This is one of two crossing halves of long-nose pliers for unhooking fish. It carries a jaw and the handle that lies in the palm.

Datum: pivot axis at the origin, lap plane z = 0, gripping plane y = 0, tips at x = −110 mm, this jaw on the −y side.

- The other half's disc, 17.5 mm across, turns below z = 0. Its stop faces stand at 294° and 120° with the jaws shut, and swing 54° clockwise.
- The pivot rivet is 6.94 mm thick. Its 9.5 mm head starts at z = 3.07.
- A leaf spring, 6.5 mm wide, lies 3.9 mm inside a line that rises at 5.5° from (0, 3.8). Its two 2 mm rivets reach 3.5 mm deep, 106 and 114 mm along that line.

The hand starts 86 mm behind the pivot and must hang below the jaws, within x = 230. It squeezes with 250 N, up to 150 mm from the pivot. Wet use. 20,000 a year.

A squeeze of 250 N at 150 mm is 37.5 N m, so I want hardened steel with its grain along the bends: C45, drop forged, then milled, hardened and nickel plated. The shank is 9 mm deep and 7 mm thick. With its rounded edges it has about 69 mm³ of section modulus. It starts 27 mm behind the pivot, where the squeeze bends it with 250 N × 123 mm = 30.8 N m, and sees 445 MPa.

The handle turns down 55° from the shank, which takes the hand below the jaws. The jaw tapers to 3 × 3.5 mm, with cross teeth 0.35 mm deep for the hook's wire.

Over the disc I keep only the material above the lap plane. The bore is 7 mm, and a 10 mm counterbore takes the rivet's head. Radial faces at 240° and 66° meet the other half's and stop it at 54°.

A square-edged pad is forged on for the spring and milled flat, so that the leaf is seated over its whole width. The two rivet holes are blind, which leaves the back of the shank unbroken.

The model, in CadQuery:

```python
"""Palm half."""

import math
import cadquery as cq

DRAFT = 5
JOINT_T = 9.5
DISC_R = 8.75
DISC_GAP = 0.4  # round the other half's disc
CORNER_R = 1.5  # the cutter's radius where the disc meets jaw and heel
SHOULDER_ANGLE, HEEL_ANGLE = 240, 66  # the radial faces that end the opening
HEEL_Y = 1.6  # inner face of the heel
BOSS_R, BOSS_T, BOSS_EDGE = 11.2, 12.5, 1.5  # the disc as forged
LAP_W, LAP_STOCK, LAP_R, LAP_DRAFT = 13, 1.2, 3, 7  # the channel that is forged across it for the lap
LAP_ANGLE = (180 + HEEL_ANGLE) / 2
JAW_L = 110
JAW_RELIEF = 0.3  # the gripping face falls back this far toward the pivot, so that the tips meet first
TAPER_FROM, TIP_T = -58, 3.5  # the ground flanks of the nose
TAPER = math.degrees(math.atan((JOINT_T - TIP_T) / 2 / (JAW_L + TAPER_FROM)))
JAW_ROWS = [(-JAW_L, 3, 4.1, 1.9), (-84, 5.4, 7.1, 3.3), (-58, 7.7, 10, 4), (-39, 9.3, 11.2, 2.9), (-20, 10.1, 11.5, 1.6), (-2, 10.2, 11.5, 1.2)]
FACE_STOCK, FACE_EDGE = 1.5, 1  # forged onto the gripping face
TEETH, FIRST_TOOTH = 36, 1.2
TOOTH_PITCH, TOOTH_DEPTH = 1, 0.35  # 90 degree cross grooves
SHANK_Y, SHANK_ANGLE = 3.8, 5.5
SHANK_W, SHANK_T, INNER_R, OUTER_R = 9, 7, 2, 3
SIDE = SHANK_W / 2
HEEL_ROWS = [(1, SIDE, 6.7, 11.5, 1.2, 1.2), (14.5, SIDE, 5.8, 11.5, 1.2, 1.5)]
NECK_ROWS = [HEEL_ROWS[-1], (18, SIDE, 4.9, 8.8, 1.6, 2.6), (22, SIDE, 4.55, 7.4, 1.9, OUTER_R), (27, SIDE, SIDE, SHANK_T, INNER_R, OUTER_R)]
FIRST_BEND = 123.5
BENDS = ((32, -55, 20), (60, 11, 18), (65, -23, 22.5))  # radius, turn, straight
SEAT_D = 10
SEAT_DEPTH = 1.7
BORE_D = 7
BORE_CHAMFER = 0.3
PIN_AT = 106
PIN_PITCH = 8
PIN_D = 2
PIN_DEPTH = 4
PAD_SIDE, PAD_FROM, PAD_TO, PAD_END_R = 3.9, 95, 119, 5  # flat for the root
PAD_STOCK, PAD_T, PAD_EDGE = 1, 6.8, 1  # the square-edged pad that is forged on for it
SHANK = cq.Location((0, SHANK_Y, 0), (0, 0, 1), SHANK_ANGLE)


def tan(degrees):
    return math.tan(math.radians(degrees))


def polar(radius, angle):
    return radius * math.cos(math.radians(angle)), radius * math.sin(math.radians(angle))


def face_y(x):
    """Where the gripping face lies at x."""
    return -JAW_RELIEF * (1 + x / JAW_L)


def section(x, inner, outer, thick, inner_r, outer_r):
    """A rounded bar's section at x, from y = -inner to outer, drafted both ways from the parting."""
    h = thick / 2
    lean = h * tan(DRAFT)
    points = [(outer, 0), (outer - lean, h), (lean - inner, h), (-inner, 0), (lean - inner, -h), (outer - lean, -h)]
    bar = cq.Face.makeFromWires(cq.Wire.makePolygon([cq.Vector(*p) for p in points], close=True))
    for y, radius in ((lean - inner, inner_r), (outer - lean, outer_r)):
        bar = bar.fillet2D(radius, [v for v in bar.Vertices() if abs(v.X - y) < 1e-6 and abs(abs(v.Y) - h) < 1e-6])
    return bar.moved(cq.Location(cq.Plane.named("YZ", (x, 0, 0))))


def blend(sections):
    """A bar that runs smoothly through the sections."""
    return cq.Workplane(obj=cq.Solid.makeLoft([face.outerWire() for face in sections]))


def round_end(face, way):
    """Closes a bar at this section, toward +x (way 1) or -x (way -1)."""
    x = face.Center().x
    upper = face.intersect(cq.Solid.makeBox(60, 60, 60, cq.Vector(x - 30, -30, 0))).Faces()[0]
    return cq.Solid.revolve(upper, 180, cq.Vector(x, 0, 0), cq.Vector(x, way, 0))


def centre_line(start):
    """From a station on the shank through the handle's bends."""
    path = cq.Workplane().moveTo(start, 0).lineTo(FIRST_BEND, 0)
    heading = 0
    for radius, turn, straight in BENDS:
        chord = 2 * radius * math.sin(math.radians(abs(turn) / 2))
        path = path.tangentArcPoint(polar(chord, heading + turn / 2))
        heading += turn
        path = path.polarLine(straight, heading)
    return path.wire().val()


def arm(rows):
    """A bar that blends through the rows along the shank, follows the handle's bends and ends round."""
    sections, path = [section(*row) for row in rows], centre_line(rows[-1][0])
    end = cq.Location(cq.Plane(path.endPoint(), path.tangentAt(1), cq.Vector(0, 0, 1)))
    return (
        blend(sections)
        .union(cq.Workplane(obj=sections[-1]).sweep(path, transition="transformed"))
        .union(round_end(section(0, *rows[-1][1:]), 1).moved(end))
    )


def spring_pad():
    """Squares the inner edges of the palm shank, so that the leaf is seated over its whole width"""
    start, end = (section(x, PAD_SIDE + PAD_STOCK, 0, PAD_T, PAD_EDGE, PAD_EDGE) for x in (PAD_FROM + 1, PAD_TO - 1))
    return (
        cq.Workplane("YZ", obj=start)
        .extrude(end.Center().x - start.Center().x)
        .union(round_end(start, -1))
        .union(round_end(end, 1))
    )


def forging():
    """A half as it leaves the trimming press."""
    jaw = [section(x, width, FACE_STOCK, thick, radius, FACE_EDGE) for x, width, thick, radius in JAW_ROWS]
    heel = [section(*row).moved(SHANK) for row in HEEL_ROWS]
    bar, tip = arm(NECK_ROWS).union(spring_pad()), round_end(jaw[0], -1)

    h = BOSS_T / 2
    rim = BOSS_R - h * tan(DRAFT)
    boss = (
        cq.Workplane("XZ")
        .polyline([(0, -h), (rim, -h), (BOSS_R, 0), (rim, h), (0, h)])
        .close()
        .revolve(360, (0, 0, 0), (0, 1, 0))
        .faces("|Z")
        .edges()
        .fillet(BOSS_EDGE)
    )

    along = cq.Vector(*polar(1, LAP_ANGLE))
    across = cq.Vector(*polar(1, LAP_ANGLE + 90))
    profile = (
        cq.Sketch()
        .trapezoid(LAP_W + 2 * BOSS_T * tan(LAP_DRAFT), BOSS_T, 90 - LAP_DRAFT)
        .vertices(">Y")
        .fillet(LAP_R)
    )
    origin = along * (-2 * BOSS_R) + cq.Vector(0, 0, -LAP_STOCK - BOSS_T / 2)
    channel = cq.Workplane(cq.Plane(origin, across, along)).placeSketch(profile).extrude(4 * BOSS_R)

    return (
        boss.union(blend(jaw))
        .union(blend(heel))
        .union(tip)
        .union(bar.val().moved(SHANK))
        .cut(channel)
    )


def joint_side(with_disc):
    """What the cutters leave of jaw and heel: on the disc's side, or on the lap's side, which clears the other disc."""
    far = 300
    radius = DISC_R if with_disc else DISC_R + DISC_GAP
    height = JOINT_T / 2 if with_disc else -JOINT_T / 2
    jaw = (
        cq.Workplane()
        .polyline([(0, face_y(0)), (-JAW_L, 0), (-JAW_L, -20), polar(20, SHOULDER_ANGLE), polar(DISC_R / 2, SHOULDER_ANGLE)])
        .close()
        .extrude(height)
    )
    heel = (
        cq.Workplane()
        .polyline([(HEEL_Y / tan(HEEL_ANGLE), HEEL_Y), (60, HEEL_Y), (60, -far), (far, -far), (far, far), polar(far, HEEL_ANGLE)])
        .close()
        .extrude(height)
    )
    disc = cq.Workplane().circle(radius).extrude(height)
    side = jaw.union(heel)
    side = side.union(disc) if with_disc else side.cut(disc)

    def is_corner(edge):
        c = edge.Center()
        return abs(math.hypot(c.x, c.y) - radius) < 1e-4 and abs(c.x - radius) > 1e-4

    return side.edges("|Z").filter(is_corner).fillet(CORNER_R)


def half():
    """The forging with its sides, flanks, lap, gripping face and teeth cut."""
    nose, root = -JAW_L - 1, 0
    low, high = (JOINT_T / 2 + (x - TAPER_FROM) * tan(TAPER) for x in (nose, root))
    flank = (
        cq.Workplane("XZ", origin=(0, 50, 0))
        .polyline([(nose, low), (root, high), (nose, high)])
        .close()
        .extrude(100)
    )
    teeth = (
        cq.Workplane(origin=(0, 0, -JOINT_T))
        .pushPoints([(x, face_y(x)) for x in (FIRST_TOOTH - JAW_L + k * TOOTH_PITCH for k in range(TEETH))])
        .polygon(4, 2 * TOOTH_DEPTH)
        .extrude(2 * JOINT_T)
    )
    return (
        joint_side(True)
        .union(joint_side(False))
        .intersect(forging())
        .cut(flank)
        .cut(flank.mirror("XY"))
        .cut(teeth)
    )


def make_palm_half():
    seat = JOINT_T / 2 - SEAT_DEPTH
    bore = (
        cq.Workplane("XZ")
        .polyline([
            (0, -JOINT_T),
            (BORE_D / 2, -JOINT_T),
            (BORE_D / 2, seat - BORE_CHAMFER),
            (BORE_D / 2 + BORE_CHAMFER, seat),
            (SEAT_D / 2, seat),
            (SEAT_D / 2, JOINT_T),
            (0, JOINT_T),
        ])
        .close()
        .revolve(360, (0, 0, 0), (0, 1, 0))
    )
    # flat for the spring
    flat = (
        cq.Workplane(origin=((PAD_FROM + PAD_TO) / 2, -PAD_SIDE - PAD_END_R, -JOINT_T))
        .slot2D(PAD_TO - PAD_FROM + 2 * PAD_END_R, 2 * PAD_END_R)
        .extrude(2 * JOINT_T)
    )
    # on the flat, from the spring's first rivet
    pins = (
        cq.Workplane("XZ", origin=(PIN_AT, -PAD_SIDE, 0))
        .pushPoints([(0, 0), (PIN_PITCH, 0)])
        .circle(PIN_D / 2)
        .extrude(-PIN_DEPTH)
    )
    return half().cut(bore).cut(flat.val().moved(SHANK)).cut(pins.val().moved(SHANK))


result = make_palm_half()
```
